When a circuit breaker has no supply, its closing spring is charged by hand. The operator puts a loose Ø14 bar through a slot in the front cover and pumps. This part takes the bar and works a ratchet wheel.

- It swings freely on a Ø25 shaft, from 12° below level to 19° above, and stops against the ends of a slot in a plate 103 to 107 mm in front of the shaft.
- The cover's inner face is 118.5 mm in front of the shaft.
- Hand force: at most 300 N, 500 mm from the shaft.
- Along the shaft, 31 mm is free between ratchet wheel and cam.
- A steel pawl carrier is joined to the side facing the wheel. Its foot covers 75 to 97 mm from the shaft, and 11 to 26 mm above the line from shaft to bar.
- Rarely used, greased, indoors. 400 a year.

A hand on a long bar bends this lever hard, in a gap of 31 mm. It is therefore cut by laser from 20 mm S355 plate, which can also be welded to the pawl carrier, and zinc plated.

The arm is 22 mm high and ends 116 mm from the shaft, just behind the cover, so the bar finds its socket at once. The socket is Ø14.5 and 55 mm deep. A Ø14 hole would leave the Ø14 bar no play, and the zinc would narrow it further. In front of the carrier the hand's moment is 300 × 403 mm = 121 N m. The section round the socket bears that at about 85 MPa, even without help from the bar inside it.

An ear rises to 26 mm above the centre line and gives the carrier's foot a face to be welded to.

The Ø46 hub is bored to 28 mm for a flanged bush on the shaft. This is done after welding, which would pull a finished bore out of true.

The part in OpenSCAD (millimetres):

```openscad
// Charging lever. Swings on the shaft. A loose bar goes into its socket through the cover, and the pawl on its carrier works the ratchet wheel.

$fn = 96;

hand_lever_t = 20;
hand_lever_half = 11;
hand_lever_l = 116;
hand_socket = [14.5, 55];  // leaves a bar of 14 some play under the zinc
carrier_foot = [75, 97];
carrier_step = 26;
lever_bush_d = 28;
eps = 0.01;

// Blind hole with the drill's point, along z.
module drilled(d, depth) {
    rotate_extrude()
        polygon([[0, -eps], [d / 2, -eps], [d / 2, depth], [0, depth + 0.3 * d]]);
}

module oblong(u0, u1, v0, v1, r) {
    translate([u0, v0])
        offset(r = r) offset(delta = -r)
            square([u1 - u0, v1 - v0]);
}

// Rounds the inside corners of an outline, as a cutter leaves them.
module blended(r) {
    offset(r = -r) offset(delta = r) children();
}

module lever_outline() {
    x = hand_lever_l;
    z = hand_lever_half;
    blended(8) {
        circle(d = 46);
        polygon([[0, -z], [x - 4.2, -z], [x, 1.2 - z], [x, z], [0, z]]);
        oblong(carrier_foot[0], carrier_foot[1], 0, carrier_step, 3);
    }
}

difference() {
    rotate([90, 0, 0])
        linear_extrude(height = hand_lever_t, center = true)
            difference() {
                lever_outline();
                circle(d = lever_bush_d);
            }
    translate([hand_lever_l, 0, 0])
        rotate([0, -90, 0])
            drilled(hand_socket[0], hand_socket[1]);
}
```
